One plate should hold a driverless truck's electronics, 5.2 kg in all, so they can be wired on the bench. The drives shed heat through their backs. 150 a year.

Datum: truck centre line, and the lower of two rows of M6 threads in the steel wall behind, at x = -170 and 280, z = 0 and 100. The wall ends at z = 230. Keep x within -200 to 380.

Centres, then screw pitches (M4):
- computer (-90, 362), 162 x 78
- safety controller (73, 362), 132 x 78
- converter (335, 362), 52 x 78
- traction drive (-5, 185), 182 x 104
- steering drive (150, 185), 92 x 104
- contactors (240, 185) and (330, 185), 56 x 64
- fuses (330, 50), 72 x 74
- horn (-150, 50), 48 x 54
- cable arm (-148, 205), 18 x 24
- circuit board (220, 362), 128 x 78, M3

Seven cables up to 5 mm thick come through from behind near z = 280, x from -25 to 38.

The plate is also the heat sink, so I use aluminium: 5052, laser-cut flat and left bare so that the modules touch metal. At 557 x 440 x 6 it weighs 3.9 kg; steel would be nearly three times that.

The M4 threads set the 6 mm. They are tapped straight into the plate, 1.5 diameters deep, and every module goes on from the front with no nuts behind. The whole panel can then be wired on the bench and hung on four M6 screws through 6.6 mm holes.

It reaches from z = -20 to 420, which takes in all three rows of modules. The top row therefore stands above the wall with nothing behind it. I accept that for light modules, but it should be shaken on test.

The cables from behind come through a round-ended slot of 110 x 36 at (0, 280), between the rows. The round ends leave no corner, but the laser leaves both rims of the slot sharp, and bare they would chafe the cables. So I have the slot deburred and lined with about 260 mm of rubber edging for 6 mm plate, glued in before the cables go through. The edging has no wire core, so that it follows the 18 mm radius of the ends. With 2 mm of rubber all round, 106 x 32 stays open for the seven cables.

The part in FreeCAD (millimetres):

```python
"""Electrical panel, seen from the front.

x runs across from the truck's centre line. y runs up and is the brief's z plus 600.
The face that carries the modules lies at z = 0, and the plate reaches back to z = -6."""

import FreeCAD as App
import Part
from FreeCAD import Vector

PANEL_T = 6
PANEL_X = (-185, 372)
PANEL_Z = (580, 1020)
PANEL_SCREWS = [(x, z) for x in (-170, 280) for z in (600, 700)]
PANEL_WINDOW, PANEL_WINDOW_Z = (110, 36), 880
MODULES = {  # middle, body (across, high, deep)
    "computer": ((-90, 962), (150, 94, 55)), "safety": ((73, 962), (120, 94, 70)), "converter": ((335, 962), (40, 94, 35)),
    "traction": ((-5, 785), (170, 120, 60)), "steering": ((150, 785), (80, 120, 40)),
    "contactor": ((330, 785), (44, 80, 60)), "second contactor": ((240, 785), (44, 80, 60)),
    "fuse": ((330, 650), (60, 90, 35)), "horn": ((-150, 650), (36, 70, 30))}
CLEAT_Z = 805
CABLE_ARM_SCREWS = ((-148, CLEAT_Z), (18, 24))
BOARD_AT = (220, 962)
BOARD_HOLES = (128, 78)
SIDES = (-1, 1)


def slot(middle, length, width):
    """A cutter for a slot along x, with round ends."""
    x, y = middle
    r = width / 2
    u = length / 2 - r
    z = -PANEL_T - 1
    wire = Part.Wire([
        Part.LineSegment(Vector(x - u, y - r, z), Vector(x + u, y - r, z)).toShape(),
        Part.Arc(Vector(x + u, y - r, z), Vector(x + u + r, y, z), Vector(x + u, y + r, z)).toShape(),
        Part.LineSegment(Vector(x + u, y + r, z), Vector(x - u, y + r, z)).toShape(),
        Part.Arc(Vector(x - u, y + r, z), Vector(x - u - r, y, z), Vector(x - u, y - r, z)).toShape()])
    return Part.Face(wire).extrude(Vector(0, 0, PANEL_T + 2))


def holes(d, *points):
    """Cutters for round holes through the panel."""
    return [Part.makeCylinder(d / 2, PANEL_T + 2, Vector(x, y, -PANEL_T - 1)) for x, y in points]


def grid(middle, pitch):
    """The corners of a rectangle about middle."""
    return [(middle[0] + i * pitch[0] / 2, middle[1] + k * pitch[1] / 2) for i in SIDES for k in SIDES]


def module_screws(name):
    """Where the four screws of a panel module lie, about its middle."""
    across, high, _ = MODULES[name][1]
    return grid((0, 0), (across + 12, high - 16))


(left, right), (low, high) = PANEL_X, PANEL_Z
panel = Part.makeBox(right - left, high - low, PANEL_T, Vector(left, low, -PANEL_T))
panel = panel.makeFillet(8, [e for e in panel.Edges if abs(e.Length - PANEL_T) < 1e-6])

cutters = [slot((0, PANEL_WINDOW_Z), *PANEL_WINDOW)]  # for cables: deburred, and lined with rubber edging
cutters += holes(6.6, *PANEL_SCREWS)
cutters += holes(4, *[(x + u, z + v) for name, ((x, z), _) in MODULES.items() for u, v in module_screws(name)], *grid(*CABLE_ARM_SCREWS))  # M4
cutters += holes(3, *grid(BOARD_AT, BOARD_HOLES))  # M3
panel = panel.cut(cutters)

result = panel
Part.show(result)
```
